Inside a rover, one plate holds battery, boards and switch, so that they can be wired on the bench and lifted out together. Origin: the plate's middle; x across, y along.

- Supports: six M3 standoffs, at (±94, ±83) and (±84, 0).
- Battery: 134 x 42 x 25 mm, 290 g, centred with its length across; held by a strap 20 x 1.2 mm that passes under the plate.
- Driver board: M3 standoffs at x -84 and 4, y -84 and -30.
- Controller board: M3 standoffs at x ±36, y 33 and 81.
- Switch bracket: M3 screws at (68, -31) and (68, -51).
- Radio receiver, 26 x 47 mm, taped down at (66, 57).
- Room: 212 mm across between the side walls, 182 mm along between motors.
- It must not short a board or a loose lead. One per rover, 500 a year.

Bare solder joints and loose leads lie close above this plate, so it is an insulator: 1.5 mm phenolic laminate, routed from sheet with every hole in the same clamping.

At 200 x 178 mm it leaves 6 mm to each side wall and 2 mm to each motor, so it lifts straight out with everything on it. The corners have 5 mm radii.

All screw holes are 3.4 mm: six for the supports, eight for the boards' standoffs, two for the switch bracket. The two middle supports stand 17 mm beyond the battery's ends, so its weight needn't reach the corners.

Two slots, 25 x 4 mm, lie at y ±23. Their inner edges line up with the battery's sides, so the strap pulls straight down and holds the pack sideways too. The receiver needs no holes.

The part in CadQuery (millimetres):

```python
"""Electronics plate."""

import cadquery as cq

BOTH = (1, -1)
SHEET = 1.5
M3_CLEAR = 3.4
TRAY = (200, 178, 5)
CLIP_X = 84
TRAY_POSTS = [(s * 94, k * 83) for s in BOTH for k in BOTH] + [(s * CLIP_X, 0) for s in BOTH]
BATTERY = (134, 42, 25)
STRAP_SLOT = (25, 4)
STRAP_SLOTS = [(0, s * (BATTERY[1] + STRAP_SLOT[1]) / 2) for s in BOTH]
DRIVER, DRIVER_AT = (96, 62, 3), (-40, -57)
CONTROLLER, CONTROLLER_AT = (80, 56, 3), (0, 57)
BOARD_EDGE = 4
DRIVER_HOLES, CONTROLLER_HOLES = ([(s * (w / 2 - BOARD_EDGE), k * (l / 2 - BOARD_EDGE)) for s in BOTH for k in BOTH] for w, l, _ in (DRIVER, CONTROLLER))
BOARD_POSTS = [(x + u, y + v) for (x, y), holes in ((DRIVER_AT, DRIVER_HOLES), (CONTROLLER_AT, CONTROLLER_HOLES)) for u, v in holes]
SWITCH_AT, SWITCH_TURN = (34, -41), 90  # the switch's middle, and its turn in degrees
STAND_REACH, STAND_FOOT = 22, 18  # from the switch's middle to each leg; the foot's length
STAND_HOLES = [(s * 10, -STAND_REACH - STAND_FOOT + 6) for s in BOTH]
SWITCH = cq.Location((*SWITCH_AT, 0), (0, 0, 1), SWITCH_TURN)
BRACKET_SCREWS = [(SWITCH * cq.Location((*hole, 0))).toTuple()[0][:2] for hole in STAND_HOLES]


def flat_plate(outline, screws):
    width, length, radius = outline
    return (
        cq.Workplane("XY")
        .rect(width, length)
        .extrude(SHEET)
        .edges("|Z")
        .fillet(radius)
        .faces(">Z")
        .workplane(origin=(0, 0, 0))
        .pushPoints(screws)
        .hole(M3_CLEAR)
    )


plate = flat_plate(TRAY, TRAY_POSTS + BOARD_POSTS + BRACKET_SCREWS)
strap_slots = cq.Workplane("XY").pushPoints(STRAP_SLOTS).slot2D(*STRAP_SLOT).extrude(SHEET)

result = plate.cut(strap_slots)
```
